Inside a toy's plug, four of these join the lead's cores to flat contacts on a battery box. That makes 400,000 a year.

Take x from the point of contact toward the lead, and depth downward from the plastic face on which the piece lies:
- the box's contact is 2.3 mm deep at x 0, reached through a window 2.4 mm long and 1.3 mm wide;
- the plug's underside is 3.2 mm deep, and nothing may stick out of it when unplugged;
- a bar in the lid clamps the piece from x 6.0 to 7.2;
- on either side of that bar, from x -1.4 to 11.2, the lid leaves 2 mm free above the plastic face;
- a core, 1.35 mm across with its sleeve, is soldered on just beyond the bar;
- a slot from x 9.1 to 10.1, 1.16 mm wide and 1.6 mm deep, can hold its end;
- neighbours are 2.2 mm apart.

Contact force should be 0.3 to 0.7 N, after thousands of pluggings. Current is 0.31 A, or 0.68 A at a stall.

The spring has 6 mm between the clamp bar and the point of contact, so a simple leaf will do. It is 0.15 mm thick and 1.2 mm wide, which leaves 1 mm to its neighbour.

The end folds down and curls back under, so a smooth round meets the box's contact. It reaches 2.9 mm deep: 0.3 mm inside the plug's underside when free, and pushed back 0.6 mm when plugged in. The stiffness is 3EI/L³ = 3 × 193,000 × 0.00034/216 = 0.9 N/mm, so the force is about 0.5 N. The bending stress is 0.54 × 6/0.0045 = 720 MPa. Hard-rolled 301 stainless stands that again and again; soft strip would stay bent.

It is stamped and formed, with inner bends of 0.6 mm radius, then nickel-plated for solder and contact. The other end folds down as an anchor that presses into the slot by 0.04 mm in width. Solder sits between anchor and bar, so its heat and stiffness stay out of the spring.

The model, in CadQuery:

```python
"""Plug contact. From x = 0: an anchor that is pressed into the base, the tail for a core, the part under the cap's bar, the spring and its curled tip.

x runs the other way from the brief's: it is 9.1 less the brief's x. z = 0 is the plastic face, and z points up, so depths are negative.
"""

import math

import cadquery as cq

CONTACT_W = 1.2
STRIP_T = 0.15
BEND_RATIO = 4
PLUG_LEAF_L = 9.1  # 6 of it spring, and the tip is drawn 0.6 into the socket's contact: 0.5 N
ANCHOR_L = 0.8
DROP_L = 1.55
TIP_L = 0.3
TIP_ANGLE = 105

inner = BEND_RATIO * STRIP_T
outer = inner + STRIP_T
anchor_z = -inner - ANCHOR_L
curl_z = -inner - DROP_L


def polar(x, z, radius, angle):
    a = math.radians(angle)
    return x + radius * math.cos(a), z + radius * math.sin(a)


def curl(radius, angle):
    return polar(PLUG_LEAF_L, curl_z, radius, -angle)


def tip(radius):
    return polar(*curl(radius, TIP_ANGLE), TIP_L, -TIP_ANGLE - 90)


# side profile of the strip, extruded across its width
result = (
    cq.Workplane("XZ")
    .moveTo(-outer, anchor_z)
    .lineTo(-outer, -inner)
    .threePointArc(polar(0, -inner, outer, 135), (0, STRIP_T))
    .lineTo(PLUG_LEAF_L, STRIP_T)
    .threePointArc(polar(PLUG_LEAF_L, -inner, outer, 45), (PLUG_LEAF_L + outer, -inner))
    .lineTo(PLUG_LEAF_L + outer, curl_z)
    .threePointArc(curl(outer, TIP_ANGLE / 2), curl(outer, TIP_ANGLE))
    .lineTo(*tip(outer))
    .lineTo(*tip(inner))
    .lineTo(*curl(inner, TIP_ANGLE))
    .threePointArc(curl(inner, TIP_ANGLE / 2), (PLUG_LEAF_L + inner, curl_z))
    .lineTo(PLUG_LEAF_L + inner, -inner)
    .threePointArc(polar(PLUG_LEAF_L, -inner, inner, 45), (PLUG_LEAF_L, 0))
    .lineTo(0, 0)
    .threePointArc(polar(0, -inner, inner, 135), (-inner, -inner))
    .lineTo(-inner, anchor_z)
    .close()
    .extrude(CONTACT_W / 2, both=True)
)
```
